Heights in mm from the control deck's top, on the dial's axis.

- Turns a hand dial's motion into the lift of a mower's cutter: 40 mm over 288°, 5 per 36° click.
- Follower: a radial 5 mm steel pin from radius 41.5 outward, underside at −41 in mid-setting. It only rests by 8 N, and must be free to lift off.
- The cutter's neck, radius 34, rises inside. Outside, its mast starts at radius 51. Its arm, 29 wide at the top, lies 22 below the pin's underside and needs 14 of upward float.
- Sleeve: bore 14.2, from −7.7 to 6, opening to 15.2 at its lower end; a 14 × 2 O-ring in it, at 3.3 to 5.7, seals on the shaft; a steel washer above it, to 7.
- Dial: hexagonal socket 11.25 across flats, 7 to 16.6; a 4.2 × 13 screw from above, head at 19.
- End stops: two fixed ribs at radius 24 to 34, lower edges at −7, placed to stop a lug 3 thick at 36° to either side of the pin; 3 N m.
- Sealed, greased space; 20,000 a year.

The pin slides on this piece and its shaft turns in a plastic sleeve, so it is acetal.

A drum with a 2.5 wall hangs round the cutter's neck and carries a helical shelf from radius 40 to 49. The pin rests on top, free to rise. A lead of 50 gives 5 per click. The shelf spans 308°, 10° more than needed at each end, so the pin never nears an edge. At 3 thick it leaves the arm about 16 of float.

The mould's parting line follows the shelf, so the helix needs no slide.

The 14 mm shaft is cored from below to keep its wall even. Above it, the hexagon takes the dial's torque and the screw only holds.

A lug 3 thick and 10 long meets the stops. 3 N m at radius 29 is 103 N, which bends its root with about 14 MPa.

CAD program (FreeCAD, mm):

```python
"""Height cam. The deck's top is at z = 197; in mid-setting the follower pin lies toward +x."""

import FreeCAD as App
import Part
from FreeCAD import Vector
from math import cos, radians, sin, tan

PILOT = {2.9: 2.4, 3.5: 2.9, 4.2: 3.45}  # holes for thread-forming screws, at the mouth
CORNER_R, SMALL_CORNER_R = 1.5, 1  # inside corners of the stiff mouldings, about half their wall
SHUT_OFF_LEAN = 4  # of the edges along which a mould's halves shut on each other
DIAL_FOOT = 204
DIAL_SHAFT_D = 14
DIAL_HEX = 11
DIAL_SEAT = 216
RAIL_Z, RAIL_LEAD, RAIL_ARC, CAM_TOP = 156, 50, 154, 189
ORIGIN, X_AXIS, Z_AXIS = Vector(0, 0, 0), Vector(1, 0, 0), Vector(0, 0, 1)


def outline(points):
    """A closed wire in the XZ plane through corners (x, z) or (x, z, radius)."""
    corners = []
    for a, b, c in zip([points[-1], *points], points, [*points[1:], points[0]]):
        corner = Vector(b[0], 0, b[1])
        if len(b) == 2:
            corners.append([corner])
            continue
        r = b[2]
        u = (Vector(a[0], 0, a[1]) - corner).normalize()
        v = (Vector(c[0], 0, c[1]) - corner).normalize()
        half = u.getAngle(v) / 2
        middle = corner + (u + v).normalize() * (r / sin(half) - r)
        corners.append([corner + u * (r / tan(half)), middle, corner + v * (r / tan(half))])
    edges = []
    for here, following in zip(corners, [*corners[1:], corners[0]]):
        if len(here) == 3:
            edges.append(Part.Arc(*here).toShape())
        edges.append(Part.LineSegment(here[-1], following[0]).toShape())
    return Part.Wire(edges)


def pilot(screw, mouth, floor):
    """The cored hole for a thread-forming screw."""
    r, depth = PILOT[screw] / 2, mouth - floor
    return Part.makeCone(r - depth * tan(radians(0.6)), r, depth, Vector(0, 0, floor))


def turned(profile):
    """A profile of (radius, z) or (radius, z, corner radius), revolved about z."""
    return Part.Face(outline(profile)).revolve(ORIGIN, Z_AXIS, 360)


def level_edges(shape, height):
    """The edges that run level at this height."""
    return [
        edge for edge in shape.Edges
        if abs(edge.CenterOfMass.z - height) < 0.01
        and all(abs(vertex.Z - height) < 0.01 for vertex in edge.Vertexes)
    ]


def hexagon(flats, z):
    r = flats / 2 / cos(radians(30))
    points = [Vector(r * cos(radians(60 * k)), r * sin(radians(60 * k)), z) for k in range(6)]
    return Part.makePolygon([*points, points[0]])


sections = []
for k in range(-11, 12):
    angle = RAIL_ARC * k / 11
    z, high = RAIL_Z + angle * RAIL_LEAD / 360, CAM_TOP + 0.6
    lean = (high - z) * tan(radians(0.8))
    corners = [(37.5 + lean, z - 3, 3), (49, z - 3), (48.9, z), (40 + lean, z, SMALL_CORNER_R), (40, high), (37.5, high)]
    section = outline(corners)
    section.rotate(Vector(0, 0, z - 3), X_AXIS, -SHUT_OFF_LEAN * k / 11)
    section.rotate(ORIGIN, Z_AXIS, angle)
    sections.append(section)

shaft = DIAL_SHAFT_D / 2
cam = Part.makeLoft(sections, True, False, False, 8)
cam = cam.cut(Part.makeCylinder(50, 2, Vector(0, 0, CAM_TOP)))
cam = cam.fuse(turned([
    (4.4, CAM_TOP - 3),
    (38.7, CAM_TOP - 3),
    (38.8, CAM_TOP),
    (shaft + 0.08, CAM_TOP, SMALL_CORNER_R),
    (shaft - 0.06, DIAL_FOOT - 0.7),
    (shaft - 0.5, DIAL_FOOT - 0.1),
    (0, DIAL_FOOT - 0.1),
    (0, 200.4),
    (4.1, 200.4, SMALL_CORNER_R),
])).removeSplitter()
cam = cam.makeFillet(CORNER_R, [max(level_edges(cam, CAM_TOP - 3), key=lambda edge: edge.Length)])

hex_foot, hex_top = DIAL_FOOT - 1, DIAL_SEAT - 2.4
narrowing = 2 * (hex_top - hex_foot) * tan(radians(0.6))
dial_hex = Part.makeLoft([hexagon(DIAL_HEX + 0.1, hex_foot), hexagon(DIAL_HEX + 0.1 - narrowing, hex_top)], True, True)
rib = Part.makeBox(10, 3, 4, Vector(-34, -1.5, CAM_TOP - 1))
cam = cam.multiFuse([dial_hex, rib]).removeSplitter()
cam = cam.cut(pilot(4.2, DIAL_SEAT - 2.4, 202))

result = cam
Part.show(result)
```
